Outer section of the left wing of a 3.1 kg unmanned aircraft. x runs aft from the nose, y out from the centre plane, z up.

It joins the inner wing at y = 510 (leading edge x = 377, chord 188, thickness 22.5, camber 6.6 mm) and the winglet at y = 927 (397, 165, 20, 5.8). The chords lie at about z = 3. A 13.8 mm carbon spar lies at x = 438, z = 9 and ends at y = 851. The aileron turns ±20° on a 3 mm carbon tube at x = 531, z = 5.8 that ends at y = 895; the aileron itself ends at 884. Its nose has 5 mm wide slots for hinge lugs at y = 650 and 790. Pegs, 5 mm thick and 6 long, enter from the inner wing at x = 511 (z = 7.1) and from the winglet at 438 (z = 9) and 511 (z = 7).

At 6 g it lifts 40 N. It works from 0 to 40 °C and is assembled at 20 °C. Four a year.

The spar carries the bending as far as it reaches, so there the shell only has to hold its shape and pass 40 N to the tube and the twist to the inner wing. The last 76 mm and the winglet hang on the shell alone: about 16 N, at most 130 mm out, is 2.1 N m, and on a section modulus of some 1,000 mm³ that is 2 MPa, where PA12 bears over 40. I sinter it in PA12: skin, ribs and hinge lugs in one piece, with no mould to pay for. The skin and five ribs, 60 to 70 mm apart, are 0.8 mm, the end ribs 1.2 mm. Slots in the ribs save weight and let the powder out.

Nylon moves with temperature and carbon doesn't: 417 mm × 20 K × 0.0001 is about 0.8 mm. So a 20 mm collar at the inner end is glued to the spar, the ribs' short collars slide on it, and the 14.1 mm bore runs 2 mm past the spar's end.

Behind, a round cove leaves the aileron's nose 0.6 mm. Two 4 mm lugs, at y = 650 and 790, and the outer end of the cut-out carry the hinge tube in 3.3 mm holes.

CAD program (build123d, mm):

```python
"""Left outer wing.

Here x runs forward from the nose, so it is the brief's x with a minus sign; y and z are the brief's.
The result is turned 45 degrees about x, as it lies in the powder bed.
"""

import functools
import math
from collections import namedtuple
from build123d import *

WALL = 0.8  # printed skins and ribs
END_RIB = 1.2  # ribs that are glued or screwed to
EDGE = 1.0  # trailing edges
GLUE = 0.15  # bond line
PLAY = 0.3
LEAD_IN = 0.5
Foil = namedtuple("Foil", "lead level chord thick camber fall")
ROOT_Y, TIP_Y = 97, 927
ROOT_FOIL, TIP_FOIL = Foil(-358, 2.5, 211, 25, 7.4, 1.07), Foil(-397, 3, 165, 20, 5.8, 1.07)
CAMBER_AT, ROOM_END, BLUNT_ROOM_END = 0.3, 0.95, 0.98  # shares of the chord; behind the room the trailing edge is solid
WING_SEAM = 510  # two sections to suit the powder bed
OUTER_RIBS = (580, 650, 720, 790, 850)
RIB_SLOT, RIB_WINDOW = 10, (-453, -502)  # lightening holes, which also let the powder out
SPAR_X = -438
SPAR_Z = 9
OUTER_SPAR_D = 13.8
SPAR_END = 853
SPAR_BOND = 20
GROWTH = 2
COLLAR = 6
PEG_X, PEG_D, PEG_LENGTH = -511, 5, 6
AILERON_IN, AILERON_OUT, AILERON_X, AILERON_LIP = 197, 885, -531, 3  # the skin ends this far ahead of the hinge
COVE_GAP = 0.6
KEEPER_THICK = 2
HINGE_ROD_D = 3
HINGE_ROD_Y = ROOT_Y - KEEPER_THICK
HINGE_ROD_LENGTH = 800
LUG_Y, LUG_WIDTH, LUG_R = (335, 480, 650, 790), 4, 2.6
HORN_Y = 455


def between(a, b, share):
    return Foil(*(p + (q - p) * share for p, q in zip(a, b)))


def wing_foil(y):
    return between(ROOT_FOIL, TIP_FOIL, (y - ROOT_Y) / (TIP_Y - ROOT_Y))


def heights(foil, x):
    """Height of the mean line, and half the thickness, at x."""
    u = min(max((foil.lead - x) / foil.chord, 0), 1)
    crest = 0.5 / (0.5 + foil.fall)
    half = foil.thick / 2 * math.sqrt(u / crest) * ((1 - u) / (1 - crest)) ** foil.fall + EDGE / 2 * u
    return foil.level + foil.camber * (1 - ((u - CAMBER_AT) / (CAMBER_AT if u < CAMBER_AT else 1 - CAMBER_AT)) ** 2), half


def on_foil(foil, turn):
    """A point of the outline and its outward normal: turn is 0 at the leading edge, 1 at the upper trailing edge, -1 at the lower."""
    def point(t):
        x = foil.lead - foil.chord * t * t
        mean, half = heights(foil, x)
        return Vector(x, mean + math.copysign(half, t))

    along = point(min(turn + 0.01, 1)) - point(max(turn - 0.01, -1))
    return point(turn), Vector(along.Y, -along.X).normalized()


def foil_curve(foil, first, last, inset=0.0, count=24):
    """A stretch of the outline, inset from the skin; its points lie closer at the ends."""
    steps = [0, 0.15, 0.45, *range(1, count), count - 0.45, count - 0.15, count]
    spots = [on_foil(foil, first + (last - first) * step / count) for step in steps]
    return Edge.make_spline([p - n * inset for p, n in spots], parameters=steps)


def across(y):
    """The plane of a section at y: its x is forward, its y is up."""
    return Plane.XZ.offset(-y)


def foil_end(foil, inset):
    """The turn at which the skin ends, or the room inside it."""
    return math.sqrt(ROOM_END if foil.fall >= 1 else BLUNT_ROOM_END) if inset else 1


def foil_section(plane, foil, inset=0.0):
    end = foil_end(foil, inset)
    with BuildSketch(plane) as section:
        with BuildLine():
            skin = foil_curve(foil, end, -end, inset)
            add(skin)
            Line(skin @ 1, skin @ 0)
        make_face()
    return section.sketch


def panel(foil_at, start, end, inset=0.0):
    """A straight-tapered piece of wing, or the room inside it."""
    with BuildPart() as body:
        loft([foil_section(across(y), foil_at(y), inset) for y in (start, end)], ruled=True)
    return body.part


def cove(foil_at, hinge_at, start, end, lip, grow=0.0):
    """What a fixed surface leaves free for its control surface."""
    with BuildPart() as cut:
        for y in (start - grow, end + grow):
            mean, half = heights(foil_at(y), hinge_at(y))
            with BuildSketch(across(y)), Locations((hinge_at(y), mean)):
                Circle(half + COVE_GAP + grow)
        loft(ruled=True)
        for y in (start - grow, end + grow):
            with BuildSketch(across(y)), Locations((hinge_at(y) + lip + grow, 0)):
                Rectangle(100, 60, align=(Align.MAX, Align.CENTER))
        loft(ruled=True)
    return cut.part


def aileron_hinge(y):
    return AILERON_X


UPSIDE_DOWN = Rot(180, 0, 0)
ON_EDGE = Rot(90, 0, 0)  # a flat piece stands along x
OUTWARD = Rot(-90, 0, 0)  # z points along y
WING_NEST = Rot(45, 0, 0)
AILERON_Z = round(heights(wing_foil(HORN_Y), AILERON_X)[0], 1)
FROM_BASE = (Align.CENTER, Align.CENTER, Align.MIN)


def bore(place, diameter, depth, lead_in=LEAD_IN):
    """A hole along -z of a place, with a lead-in at its mouth."""
    with BuildPart() as tool:
        with BuildSketch(Plane(place * ON_EDGE)):
            Polygon((0, 1), (diameter / 2 + lead_in, 1), (diameter / 2 + lead_in, 0), (diameter / 2, -lead_in), (diameter / 2, -depth), (0, -depth), align=None)
        revolve(axis=Axis(place))
    return tool.part


def wing_windows(y):
    """Lightening holes of the rib at y."""
    foil = wing_foil(y)
    with BuildSketch() as windows:
        for front, rear in ((foil.lead - 13, SPAR_X + 15), RIB_WINDOW):
            with Locations(((front + rear) / 2, heights(foil, (front + rear) / 2)[0] - 0.5)):
                SlotOverall(front - rear, RIB_SLOT)
    return windows.sketch


def peg_seat(y):
    return Pos(PEG_X, y, heights(wing_foil(y), PEG_X)[0]) * OUTWARD


def wing_room(start, end, ribs, spar_d):
    with BuildPart() as room:
        add(panel(wing_foil, start + END_RIB, end - END_RIB, WALL))
        add(cove(wing_foil, aileron_hinge, AILERON_IN, AILERON_OUT, AILERON_LIP, WALL), mode=Mode.SUBTRACT)
        for y in ribs:
            with BuildSketch(across(y)):
                with Locations((SPAR_X, 0)):
                    Rectangle(400, 80)
                add(wing_windows(y), mode=Mode.SUBTRACT)
            extrude(amount=WALL / 2, both=True, mode=Mode.SUBTRACT)
        with Locations(*[Pos(SPAR_X, y, SPAR_Z) * OUTWARD for y in ribs]):
            Cylinder(spar_d / 2 + 1, COLLAR + 2, mode=Mode.SUBTRACT)  # collars that slide on the spar
        with Locations(Pos(SPAR_X, WING_SEAM, SPAR_Z) * OUTWARD):
            Cylinder(spar_d / 2 + 1, 2 * SPAR_BOND, mode=Mode.SUBTRACT)  # the one that is glued to it
    return room.part


def hinge_lug(y):
    reach = heights(wing_foil(y), AILERON_X)[1] + COVE_GAP + WALL / 2
    with BuildPart() as lug:
        with BuildSketch(across(y)), Locations((AILERON_X, AILERON_Z)):
            Circle(LUG_R)
            Rectangle(reach, 1.5 * LUG_R, align=(Align.MIN, Align.CENTER))
        extrude(amount=LUG_WIDTH / 2, both=True)
    return lug.part


def hinge_line(diameter, start, end):
    with BuildPart() as rod:
        with Locations(Pos(AILERON_X, start, AILERON_Z) * OUTWARD):
            Cylinder(diameter / 2, end - start, align=FROM_BASE)
    return rod.part


@functools.cache
def outer_wing():
    rod_end = HINGE_ROD_Y + HINGE_ROD_LENGTH + 2 * GROWTH
    with BuildPart() as room:
        add(wing_room(WING_SEAM, TIP_Y, OUTER_RIBS, OUTER_SPAR_D))
        add(hinge_line(HINGE_ROD_D + 2.2, AILERON_OUT, rod_end + END_RIB), mode=Mode.SUBTRACT)
    with BuildPart() as wing:
        add(panel(wing_foil, WING_SEAM, TIP_Y))
        add(room.part, mode=Mode.SUBTRACT)
        add(cove(wing_foil, aileron_hinge, AILERON_IN, AILERON_OUT, AILERON_LIP), mode=Mode.SUBTRACT)
        add([hinge_lug(y) for y in LUG_Y if y > WING_SEAM])
        add(hinge_line(HINGE_ROD_D + PLAY, WING_SEAM, rod_end), mode=Mode.SUBTRACT)
        add(bore(Pos(SPAR_X, WING_SEAM, SPAR_Z) * ON_EDGE, OUTER_SPAR_D + 2 * GLUE, SPAR_END - WING_SEAM), mode=Mode.SUBTRACT)
        for y in (WING_SEAM, TIP_Y):
            with BuildSketch(across(y)):
                add(wing_windows(y))
            extrude(amount=END_RIB + 0.1, both=True, mode=Mode.SUBTRACT)
        with Locations(peg_seat(WING_SEAM), *winglet_pegs()):
            Cylinder(PEG_D / 2 + GLUE, 2 * PEG_LENGTH, mode=Mode.SUBTRACT)
    return wing.part


def winglet_pegs():
    return [Pos(SPAR_X, TIP_Y, SPAR_Z) * ON_EDGE, peg_seat(TIP_Y) * UPSIDE_DOWN]


part = outer_wing()
place = WING_NEST

with BuildPart() as piece:
    with Locations(place):
        add(part)

result = piece.part
```
